This cover wraps the lower half of a capping tower, from the base at z = 0 to under a hood. With x forward from the rear and y from the tower's middle, the frame's sides are at y = ±160.5, with M4 threads at (x, z) = (108, 210) and (108, 260) on the left, and (24 and 108, 35 and 260) on the right. The hood starts at z = 276; its inside is at y = ±163 and x = 318, with 33 mm corners, and M4 screws at (206, 285) hold it on both sides. Its rear flange, 2 mm thick, lies against a 2 mm rear panel. A shuttle enters from the left between x = 203 and 297, up to z = 160. Inside, a tunnel with its roof at z = 192 keeps hands from the capping head. A dispenser hides the left side back from x = 155, and its front wall, which stays within x = 197 and z = 162, runs on through the tower. A 5 mm window, y = -130 to 110, is held from behind. Two 12 mm buttons sit at y = 120, z = 115 and 141. A rack sensor hangs inside the left wall on M3 studs at x = 236, z = 199 and 211, and an M4 earth stud stands inside the right wall at (175, 235). A 10 mm deck covers the base from x = 165 forward. Forty a year, wiped daily.

At 40 a year a bent sheet beats any tool. I use 2 mm 5052, which bends well, laser-cut and powder coated. One strip, 297 mm high, runs from the left side round the front to the rear right, with 32.5 mm front corners.

It reaches z = 297, so the hood laps it by 21 mm with a gap of 0.5 mm and hides the edge.

The entrance is open to z = 192, 32 mm over the shuttle. It has to run round the front corner: the left wall is straight only to x = 285, while the shuttle reaches 297.

Beside it the front is cut away for the window, 199 mm wide and up to z = 276. Below the entrance's top both openings join, so the front is an arch on one right-hand pillar. The window is fastened to that pillar and to the top band, and helps to stiffen them. The lower edge is notched 10 mm for the deck.

CAD program (CadQuery, mm):

```python
"""Skirt. Here y = 585 is the tower's middle, and z = 65 is the top of the base."""

import cadquery as cq

CLEAR = {3: 3.4, 4: 4.5, 5: 5.5, 6: 6.6, 8: 9}
CLINCH_HOLE = {3: 4.2, 4: 5.4}
EDGE_BREAK = 0.3
LENGTH = 750
DEPTH = 320
FOOT_H = 45
BASE_T = 20
DECK_T = 10
DECK_X = 165
Z_BASE = FOOT_H + BASE_T
Z_DECK = Z_BASE + DECK_T
SHEET = 2
SEAM = 1
BUTTON_D = 12
TOWER_Y0, TOWER_R, Z_HOOD, HOOD_LAP, HOOD_GAP, Z_ENTRANCE = 420, 35, 341, 21, 0.5, 257
TOWER_Y = (TOWER_Y0 + LENGTH) / 2
SKIRT_IN = SHEET + HOOD_GAP
HOOD_SCREW = (206, 350)
WINDOW_Y = (473, 672)
PILLAR_SCREWS = [(686, 139), (686, 321)]
WINDOW_STUDS = [(500, 351), (660, 351)]
STOP_BUTTON, RESET_BUTTON = (705, 206), (705, 180)
RACK_SENSOR_X, RACK_SENSOR_STUDS = 236, (264, 276)
TOWER_HALF = (LENGTH - TOWER_Y0) / 2 - SKIRT_IN - SHEET
EARTH_STUD = (175, 300)  # on the inside of the cover, in a spot that is masked from the coat
SKIRT_SCREWS = {-1: [(108, 275), (108, 325)], 1: [(x, z) for x in (24, 108) for z in (100, 325)]}


def block(x0, x1, y0, y1, z0, z1):
    return cq.Workplane().box(x1 - x0, y1 - y0, z1 - z0, centered=False).translate((x0, y0, z0))


half, x, r, top = TOWER_HALF + SHEET, DEPTH - SKIRT_IN, TOWER_R - SKIRT_IN, Z_HOOD + HOOD_LAP
y0, y1 = TOWER_Y - half, TOWER_Y + half


def on_rim(edge):
    """Whether an edge is a cut edge of the sheet's outer skin, and not a line where a bend begins."""
    def same(a, b):
        return abs(a - b) < 1e-4

    c = edge.Center()
    if edge.geomType() == "CIRCLE":
        return same(c.x, x) or same(edge.radius(), r)
    if same(c.x, x):
        return not (same(c.y, y0 + r) or same(c.y, y1 - r))
    return (same(c.y, y0) or same(c.y, y1)) and not same(c.x, x - r)


# The bent sheet
skirt = (
    cq.Workplane("XY", origin=(0, 0, Z_BASE))
    .moveTo(90, y0)
    .lineTo(x - r, y0)
    .radiusArc((x, y0 + r), -r)
    .lineTo(x, y1 - r)
    .radiusArc((x - r, y1), -r)
    .lineTo(SHEET, y1)
    .lineTo(SHEET, y1 - SHEET)
    .lineTo(x - r, y1 - SHEET)
    .radiusArc((x - SHEET, y1 - r), r - SHEET)
    .lineTo(x - SHEET, y0 + r)
    .radiusArc((x - r, y0 + SHEET), r - SHEET)
    .lineTo(90, y0 + SHEET)
    .close()
    .extrude(top - Z_BASE)
)

# The entrance, the window and the notches
window = (
    cq.Workplane("YZ", origin=(x, 0, 0))
    .polyline([
        (WINDOW_Y[0], Z_BASE), (WINDOW_Y[1] - 22, Z_BASE), (WINDOW_Y[1] - 22, 92),
        (WINDOW_Y[1], 108), (WINDOW_Y[1], Z_HOOD), (WINDOW_Y[0], Z_HOOD),
    ])
    .close()
    .extrude(-SHEET)
    .edges("|X and >Z")
    .fillet(2)
)
skirt = (
    skirt.cut(block(0, x, y0, WINDOW_Y[0], Z_BASE, Z_ENTRANCE))
    .cut(window)
    .cut(block(DECK_X - SEAM / 2, x, y0, y1, Z_BASE, Z_DECK))
    .cut(block(0, 7, y0, y1, Z_HOOD - 2, top))
)

# The cut edges of the outer skin, all but its round holes
skirt = skirt.edges().filter(on_rim).chamfer(EDGE_BREAK)

# Round holes
front_holes = (
    cq.Workplane("YZ", origin=(x, 0, 0))
    .pushPoints(PILLAR_SCREWS).circle(CLEAR[4] / 2)
    .pushPoints(WINDOW_STUDS).circle(4 / 2)
    .pushPoints([STOP_BUTTON, RESET_BUTTON]).circle((BUTTON_D + 0.3) / 2)
    .extrude(-SHEET)
)
left_holes = (
    cq.Workplane("XZ", origin=(0, y0, 0))
    .pushPoints([(RACK_SENSOR_X, z) for z in RACK_SENSOR_STUDS]).circle(3 / 2)
    .pushPoints(SKIRT_SCREWS[-1]).circle(CLEAR[4] / 2)
    .pushPoints([HOOD_SCREW]).circle(CLINCH_HOLE[4] / 2)
    .extrude(-SHEET)
)
right_holes = (
    cq.Workplane("XZ", origin=(0, y1, 0))
    .pushPoints([EARTH_STUD]).circle(4 / 2)
    .pushPoints(SKIRT_SCREWS[1]).circle(CLEAR[4] / 2)
    .pushPoints([HOOD_SCREW]).circle(CLINCH_HOLE[4] / 2)
    .extrude(SHEET)
)

result = skirt.cut(front_holes).cut(left_holes).cut(right_holes)
```
